This block links a ball nut to the fork carriage of a small electric forklift. It carries 3.3 kN in normal work. If the upper limit fails, it is also what hits the steel end stop, with up to 12 kN from the motor. If the lower limit fails, the fork lands and the motor pulls the block down as hard.

Positions are from the screw's axis, and up from the top of the nut's flange.
- Nut: body 40 mm across and 41 high above its flange. The flange has six M6 clearance holes on a 51 mm circle, at 45, 90 and 135° and opposite.
- Carriage: a flat vertical face 36 mm behind the axis, which can be drilled to suit.
- Slot in the mast that the block travels through: 86 mm wide.
- Inductive switches look across from the slot's edge, 15 to 33 mm ahead of the axis; they sense steel within 5 mm.
- End stop: a ring, 41 inside and 56 outside, 196 mm up with the fork lowered. The stroke is 150, and the stop should act 6 mm later.

300 a year. Dry, with some grease.

The stop fixes the height: 196 − 150 − 6 = 40 mm. The nut's body stands 1 mm higher, but enters the ring's 41 mm opening, so the block takes the blow and not the nut.

At 80 mm wide, the block runs with 3 mm on each side of the slot. That is also within the switches' 5 mm, so the block is its own target; it reaches 34 mm ahead of the axis to cover them. The switches need steel anyway, and a solid S355 block takes the stop's 12 kN directly between nut and ring.

It is sawn from bright flat bar, 70 × 80 × 40. Only the 40 mm bore and the face toward the carriage need machining, besides the threads.

The block stands on the nut's flange, so in normal work the load presses them together and the six M6 screws from below only hold. If the lower limit fails, they pull the block down with 12 kN, or 2 kN each; an M6 screw of class 8.8 has a proof load of 11.6 kN. Four M8 threads face the carriage, 60 mm apart across, which puts them outside the bore.

CAD program (OpenSCAD, mm):

```openscad
// Nut block.
// Stands on the ball nut's flange and carries the carriage. It finds its place
// across the carriage on the screw, and is tightened last.

$fn = 96;
eps = 0.01;

PITCH = [[3, 0.5], [4, 0.7], [5, 0.8], [6, 1], [8, 1.25], [10, 1.5], [12, 1.75]];  // ISO 261 coarse
TAP_DRILL = [[3, 2.5], [4, 3.3], [5, 4.2], [6, 5], [8, 6.8], [10, 8.5], [12, 10.2]];
LEAD_IN = 0.5;  // chamfer at the mouth of the nut's bore
SIDES = [-1, 1];  // left, right
RAIL_X = 376;
BLOCK_H = 36;
SCREW_X = RAIL_X;
NUT_D = 40;
NUT_BOLTS = 51;
NUT_BLOCK = [70, 80, 40];
NUT_BLOCK_BOLTS = [60, 20];
NUT_HOLES = [for (a = [45, 90, 135, 225, 270, 315]) NUT_BOLTS / 2 * [cos(a), sin(a)]];
CARRIAGE_X = RAIL_X + BLOCK_H;
DOWN = [180, 0, 0];
AFT = [0, 90, 0];

// A place at point whose z runs along way.
module facing(point, way) {
    translate(point) rotate(way) children();
}

// A hole that runs from the origin down z.
module bore(d, depth) {
    translate([0, 0, -depth]) cylinder(d = d, h = depth + eps);
}

// A blind thread, drilled three pitches deeper.
module tapped(d, depth) {
    bore(d, depth);
    bore(lookup(d, TAP_DRILL), depth + 3 * lookup(d, PITCH));
}

// Chamfers the mouth of a bore that runs from the origin down z.
module lead_in(d) {
    translate([0, 0, -LEAD_IN - eps])
        cylinder(r1 = d / 2 - eps, r2 = d / 2 + LEAD_IN + eps, h = LEAD_IN + 2 * eps);
}

NUT_BLOCK_BACK = CARRIAGE_X - SCREW_X;

module nut_block() {
    length = NUT_BLOCK[0];
    width = NUT_BLOCK[1];
    height = NUT_BLOCK[2];
    difference() {
        translate([NUT_BLOCK_BACK - length, -width / 2, 0]) cube(NUT_BLOCK);
        translate([0, 0, -eps]) cylinder(d = NUT_D, h = height + 2 * eps);
        facing([0, 0, 0], DOWN) lead_in(NUT_D);
        for (point = NUT_HOLES)
            facing([point[0], point[1], 0], DOWN) tapped(6, 13);
        for (i = SIDES, j = SIDES)
            facing([NUT_BLOCK_BACK, i * NUT_BLOCK_BOLTS[0] / 2, height / 2 + j * NUT_BLOCK_BOLTS[1] / 2], AFT)
                tapped(8, 14);
    }
}

nut_block();
```
